In a vacuum capacitor, a moving electrode set must stay centred to a few hundredths of a millimetre. It slides on a fixed pin, which is your part.

Measure from the pin's foot. It stands in a blind copper seat with an 8.00 mm bore, 11 mm deep, and is brazed there at 860 °C with a silver-copper-palladium filler. A phosphor bronze sleeve with an 8.00 mm bore, chamfered 0.3 mm, slides along it. The sleeve's lower edge moves between 18 and 34 mm, and its bore is closed 31 mm above that edge.

Diametral play must stay under 0.05 mm, with at least 12 mm guided at the top of the stroke. Sleeve and seat differ by up to 5 kV. Side load is 10 N at most. There is no lubricant, and no gas may stay trapped. We need 2,000 a year.

A guide that also insulates, runs dry in vacuum and survives 860 °C calls for alumina. Apart from a slightly thinner foot, the pin has one plain section, so it can be extruded, fired and ground.

Ground to 7.97 mm, it has 0.03 mm play in the sleeve. It is 48 mm long: 1 mm short of the sleeve's closed end at the bottom of the stroke. At the top, 13.2 mm stays guided between the chamfers. With the sleeve down, 7 mm of bare ceramic remains above the seat to hold off the voltage.

A 2 mm bore runs right through and vents the blind seat. It costs little strength: 10 N at the tip, 37.5 mm above the brazed foot, gives about 7.8 MPa in bending. Both ends have 0.5 mm chamfers.

The filler does not wet bare alumina, so the foot is metallised with molybdenum-manganese and nickel, about 0.02 mm thick. On 7.97 mm that would make 8.01 mm, too big for the seat. The lowest 10.5 mm is therefore ground to 7.90 mm. The layer brings it to 7.94 mm, which enters the seat and leaves 0.06 mm on diameter for the filler. It ends 0.5 mm below the seat's rim, so the ceramic above stays bare.

The model, in OpenSCAD:

```openscad
// Centre pin. Its bore vents the blind seat. stock: what is left all round for grinding.

$fn = 96;

pin_d = 8;
pin_h = 48;
pin_play = 0.03;
pin_chamfer = 0.5;
pin_vent = 2;

// The foot as ground; its metallised layer, not drawn, adds 0.04 on diameter.
pin_foot_d = 7.9;
pin_foot_h = 10.5;

stock = 0;

eps = 0.01;

// A round section on the axis, its end edges chamfered by c.
module disc(d, z0, z1, c = 0) {
    r = d / 2;
    rotate_extrude()
        polygon([
            [0, z0],
            [r - c, z0],
            [r, z0 + c],
            [r, z1 - c],
            [r - c, z1],
            [0, z1]
        ]);
}

module bore(d, z0, z1) {
    translate([0, 0, z0 - eps])
        cylinder(d = d, h = z1 - z0 + 2 * eps);
}

// What is ground off round the foot.
module foot_cut() {
    rotate_extrude()
        polygon([
            [pin_foot_d / 2, -eps],
            [pin_d, -eps],
            [pin_d, pin_foot_h],
            [pin_foot_d / 2, pin_foot_h]
        ]);
}

difference() {
    disc(pin_d - pin_play + 2 * stock, -stock, pin_h + stock,
         stock == 0 ? pin_chamfer : 0);
    bore(pin_vent, -stock, pin_h + stock);
    if (stock == 0)
        foot_cut();
}
```
